This part joins the lower column of a humanoid robot to the narrower spine that carries its arms and head. Zero is the column's axis; −y is the robot's front.

- Column below: 80 × 80 mm, hollow, with M8 threads at (±30, ±30), screwed from above.
- Spine above: 80 × 40 mm (x, y), hollow inside for 46 × 30 mm, with M6 threads at (±30, ±10), screwed from below before the column is in place. Nothing may stand out below.
- A centring ring for the lower cover: M4 threads at (±58, ±32), screwed from above.
- A lamp holder on top, held by M4 screws at (±49, −58). Its lamp lifts out upward, and needs x ±43 free in front of y = −51.
- A cable bundle of about 20 × 15 mm passes up the middle.
- Bending: 112 N m fore and aft.
- Room: 200 × 165 mm, corners of radius 60.
- 100 a year.

All the interfaces lie in two parallel planes, so a flat plate does it: aluminium 5052, cut by laser, drilled and countersunk.

The thickness comes from the spine's screws. Their heads must be flush below, and an M6 countersink is 3.4 mm deep where it meets the 6.6 mm hole. In 6 mm that leaves 2.6 mm of straight hole under the head. In the worst bending the spine heels on its edge, 30 mm from the far row of screws, and each of those two pulls with 112 / 0.030 / 2 = 1.9 kN.

The plate is 192 × 152 mm with corners of radius 52, which keeps it inside the room. A 40 × 26 mm slot in the middle passes the cables and stays inside the spine's hollow, so the spine's walls stand fully on the plate.

The front edge has a notch 86 mm wide for the lamp. The holder's two M4 threads are cut in the plate beside it, so they need no nuts.

CAD program (build123d, mm):

```python
"""Waist plate."""

from math import radians, sin, tan
from build123d import *

WAIST_T = 6
HOLDER_SCREW = (49, -58)
HOLDER_WAY = (43, -51)
COLUMN_PORTS, SPINE_PORTS, RING_SCREWS = (30, 30), (30, 10), (58, 32)
METRIC = {2: (0.4, 2.4, 3.8, 1.5), 2.5: (0.45, 2.9, 4.5, 2), 3: (0.5, 3.4, 5.5, 2.5), 4: (0.7, 4.5, 7, 3), 5: (0.8, 5.5, 8.5, 4), 6: (1, 6.6, 10, 5), 8: (1.25, 9, 13, 6)}
CUT = Mode.SUBTRACT
UP = (0, 0, 1)
FROM_BASE = (Align.CENTER, Align.CENTER, Align.MIN)
FAR = 2000


def corners(u, v, about=(0, 0)):
    return [(about[0] + a, about[1] + b) for a, b in ((u, v), (-u, v), (-u, -v), (u, -v))]


def on_z(z, points):
    return [(x, y, z) for x, y in points]


def upward(edges):
    face = Face(Wire(edges))
    return face if face.normal_at().Z > 0 else -face


def outline(points):
    """A sketch through (u, v) corners. A third number rounds the corner, or chamfers it if negative."""
    spots, turns, edges = [Vector(p[0], p[1]) for p in points], [], []
    for k, p in enumerate(points):
        here, size = spots[k], p[2] if len(p) > 2 else 0
        back, on = (spots[k - 1] - here).normalized(), (spots[(k + 1) % len(spots)] - here).normalized()
        half = radians(back.get_angle(on)) / 2
        reach = size / tan(half) if size > 0 else -size
        crown = here + (back + on).normalized() * (size / sin(half) - size) if size > 0 else None
        turns.append((here + back * reach, crown, here + on * reach))
    for k, (first, crown, last) in enumerate(turns):
        if (first - turns[k - 1][2]).length > 1e-6:
            edges.append(Edge.make_line(turns[k - 1][2], first))
        if first != last:
            edges.append(Edge.make_line(first, last) if crown is None else Edge.make_three_point_arc(first, crown, last))
    return upward(edges)


def oblong(length, width, corner=None, at=(0, 0)):
    """A rectangle with round corners; a slot if no corner is given."""
    return outline([(*p, min(length, width) / 2 if corner is None else corner) for p in corners(length / 2, width / 2, at)])


def block(x0, x1, y0, y1, z0, z1):
    return Solid.make_box(abs(x1 - x0), abs(y1 - y0), abs(z1 - z0), Plane((min(x0, x1), min(y0, y1), min(z0, z1))))


def facing(point, way):
    return Location(Plane(point, z_dir=way))


def drill(d, depth, way, points):
    with Locations(*(facing(p, way) for p in points)):
        Cylinder(d / 2, depth, align=FROM_BASE, mode=CUT)


def clear(screw, depth, way, points, sunk=0):
    """Clearance holes, with counterbores for the heads if sunk."""
    drill(METRIC[screw][1], depth, way, points)
    if sunk:
        drill(METRIC[screw][2] + 0.5, sunk, way, points)


def countersink(screw, depth, way, points):
    drill(METRIC[screw][1], depth, way, points)
    with Locations(*(facing(p, way) for p in points)):
        Cone(1.12 * screw, screw / 2, 0.62 * screw, align=FROM_BASE, mode=CUT)


def mirrored(points):
    return [(side * x, y) for side in (1, -1) for x, y in points]


def holder_way():
    return block(-HOLDER_WAY[0], HOLDER_WAY[0], -FAR, HOLDER_WAY[1], 0, FAR)


with BuildPart() as plate:
    extrude(oblong(192, 152, 52), WAIST_T)
    clear(8, WAIST_T, UP, on_z(0, corners(*COLUMN_PORTS)))
    countersink(6, WAIST_T, UP, on_z(0, corners(*SPINE_PORTS)))
    clear(4, WAIST_T, UP, on_z(0, corners(*RING_SCREWS)))
    drill(4, WAIST_T, UP, on_z(0, mirrored([HOLDER_SCREW])))
    extrude(oblong(40, 26), WAIST_T, mode=CUT)
    add(holder_way(), mode=CUT)

result = plate.part
```
